- Purpose: lead 2.5 W from a radio module to a metal heat spreader.
- The module's flat metal shield is 18 x 24 mm. The spreader lies parallel to it, 0.8 mm away, and covers it fully.
- Screws at the module's corners draw the two together; the module's board must not bend.
- The gap varies a little from unit to unit, and contact must survive vibration.
- It must stay in place by itself during assembly, upside down.
- Temperature drop across it: under 10 K.
- 100,000 a year.

The gap varies, so the filler has to be soft and thicker than the gap. A 1.0 mm silicone sheet is squeezed by 0.2 mm, or a fifth. That keeps contact under vibration without loading the board much.

The pad is 16 x 22 mm, 1 mm short of the shield on every side, which gives the squeezed rubber room to spread. With a common grade of 2 W/m·K, the drop is 2.5 x 0.0008 / (2 x 0.00035) = about 3 K, so a costlier grade brings nothing.

Silicone sheet is tacky and holds itself on the shield until the spreader is screwed down. A plain rectangle is die cut from the sheet; its corners are rounded by 1 mm so that they don't lift when the liner is peeled off.

The model, in CadQuery:

```python
"""Thermal pad."""

import cadquery as cq

result = (
    cq.Workplane("XY")
    .rect(16, 22)
    .extrude(1.0)
    .edges("|Z")
    .fillet(1)
)
```
